Two cargo hooks under a drone's nose have to swing together through 86° on one shaft. Measured from the middle along the axis, two plain plastic bushes of 6 mm bore lie from 8.9 to 14.9 mm on each side. The hooks lie from 25 to 37 mm, with 6 mm bores and an M3 set screw each at 31 mm. The housing's walls are at 39 mm.

Only one hook is driven, by a link that pulls it back with up to 35 N in flight, 24 mm from the middle, so the shaft turns the other. The cargo pulls down with 24 N at full thrust, shared by the hooks, 8.5 mm ahead of the axis. Both hooks must point exactly the same way, and rain gets in. We need 100 a year, and grams count.

The set screws decide how the hooks line up, so each bears on a flat, and both flats are milled on the same side. They are 8 mm long, centred on the screws, and 0.48 mm deep, so a screw can't slip round or raise a burr that jams in the hook's bore.

The shaft is turned from 7075-T6, ground to 5.96 mm to run freely in the bushes, and anodised against the wet. At 76 mm long it stands 1 mm out of each hook and 1 mm short of the walls, with 0.5 mm chamfers for threading it through.

Each hook's 12 N acts 19 mm from the middle of its bush, which bends the shaft to about 11 MPa. On the driven side the link's 35 N pulls across that, 12 mm from the bush's middle, and together they make about 23 MPa. The undriven hook twists it with 12 x 8.5 = 102 N mm, or about 0.1° between the hooks. A lighter metal than steel is stiff enough.

The part in CadQuery (millimetres):

```python
"""Hook shaft. Along z, with a flat at each end for a hook's set screw"""

import cadquery as cq

HOOK_X = 25
HOOK_W = 12
HOOK_SHAFT = 5.96
SHAFT_LEN = 76
SHAFT_FLAT = 2.5
SIDES = (-1, 1)

shaft = (
    cq.Workplane("XY")
    .circle(HOOK_SHAFT / 2)
    .extrude(SHAFT_LEN / 2, both=True)
    .faces("|Z")
    .edges()
    .chamfer(0.5)
)
for side in SIDES:
    flat = cq.Workplane("XY").box(
        HOOK_SHAFT - SHAFT_FLAT, 2 * HOOK_SHAFT, HOOK_W - 4
    ).translate((-(HOOK_SHAFT + SHAFT_FLAT) / 2, 0, side * (HOOK_X + HOOK_W / 2)))
    shaft = shaft.cut(flat)

result = shaft
```
